Grease packed into the fan-end bearing of an electric motor must not creep along the shaft into the windings; this cap closes the bearing's inner side. It seats on the inner face of the end shield's hub, which is the datum. The hub's bore is 85 mm, and the 6209 bearing's outer ring begins 6 mm inside it and must stay free to slide a few tenths with the shaft. The shaft turns at 1,460 rpm and is 54 mm across here. Three M6 bolts on a 100 mm circle come through the hub, end 10 mm past its face and pull with up to 10 kN each. Nobody can reach the cap once the motor is closed. Rotor blades sweep past 38 mm from the datum. The yearly need is 6,000.

With no access from inside, the cap itself has to be the nut, so its three ears are tapped M6 through the full 10 mm plate. That uses all the bolt that emerges. The plate bears flat on the hub, so the bolts clamp it without bending it.

A spigot of 84.94 mm centres it in the 85 bore. It is 5 long, which leaves 1 mm to the bearing's ring, enough for the ring to slide.

Grease is held by a long narrow gap rather than a rubbing seal: the bore is 55 mm round a 54 mm shaft, 0.5 a side, and runs about 18 mm. A nose gives that length and brings the cap to 22 mm, well short of the blades. A recess of 76 mm beside the bearing holds spare grease. Grey iron, sand cast with draft on plate and nose, then turned, drilled and tapped, suits this thick round shape.

CAD program (build123d, mm):

```python
"""Inner cap."""

from build123d import *

DRAFT = 1.5
BEARINGS = {6309: (50, 25, 31.3, 8.7), 6209: (42.5, 19, 28.9, 6)}  # outer radius, width, radii of inner ring and balls
(DRIVE_BEARING_R, DRIVE_BEARING_W), (BEARING_R, BEARING_W) = BEARINGS[6309][:2], BEARINGS[6209][:2]
CAP_R = 50
CAP_EAR_R = 8
NOSE_R = 35.5
CAP_PLAY = 0.03
CAP_SPIGOT_H = 5
CAP_ROOM_R = 38
INNER_CAP_T, INNER_CAP_H, INNER_CAP_BORE_R = 10, 22, 27.5


def outline(*corners):
    """A face from corners (u, v), or (u, v, radius) where they are rounded."""
    with BuildSketch() as sketch:
        Polygon(*[c[:2] for c in corners], align=None)
        for u, v, radius in [c for c in corners if len(c) == 3]:
            fillet(sketch.vertices().sort_by_distance((u, v, 0))[0], radius)
    face = sketch.face()
    return face if face.normal_at().Z > 0 else -face


def revolved(*corners):
    """A solid of revolution about z from corners (r, z)."""
    with BuildPart() as body:
        with BuildSketch(Plane.XZ):
            add(outline(*corners))
        revolve(axis=Axis.Z)
    return body.part


def cap_flange(r, thickness):
    """The three-eared plate of a bearing cap, below its seat at z = 0."""
    with BuildPart() as plate:
        with BuildSketch() as shape:
            with Locations(Rot(Z=30)):
                Circle(r)
            with Locations(*[place * Rot(Z=180) for place in PolarLocations(r, 3, 30).local_locations]):
                Circle(CAP_EAR_R)
            fillet(shape.vertices(), 4)
        extrude(amount=-thickness)
        draft(plate.faces().filter_by(GeomType.CYLINDER), Plane.XY, -DRAFT)
    return plate.part


def cap_spigot(r):
    return revolved((0, 0), (r, 0), (r, CAP_SPIGOT_H - 0.5), (r - 0.5, CAP_SPIGOT_H), (0, CAP_SPIGOT_H))


def inner_cap_bore(room, height):
    return [(room, CAP_SPIGOT_H), (room, 0), (room - 3, -3), (INNER_CAP_BORE_R, -3), (INNER_CAP_BORE_R, 1 - height), (INNER_CAP_BORE_R + 1, -height)]


INNER_CAP = (CAP_R, BEARING_R - CAP_PLAY, INNER_CAP_T, INNER_CAP_H, inner_cap_bore(CAP_ROOM_R, INNER_CAP_H))


def cap_nose(thickness, height):
    return revolved((0, 1 - thickness), (NOSE_R + 8, 1 - thickness), (NOSE_R + 8, -thickness), (NOSE_R + 3.5, -thickness, 4), (NOSE_R, -height, 1.5), (0, -height))


def bearing_cap(r, spigot_r, thickness, height, bore, hole):
    with BuildPart() as cap:
        add([cap_flange(r, thickness), cap_nose(thickness, height), cap_spigot(spigot_r)])
        add(revolved((0, CAP_SPIGOT_H), *bore, (0, -height)), mode=Mode.SUBTRACT)
        with PolarLocations(r, 3, 30):
            Hole(hole / 2)
    return cap.part


result = bearing_cap(*INNER_CAP, 6)
```
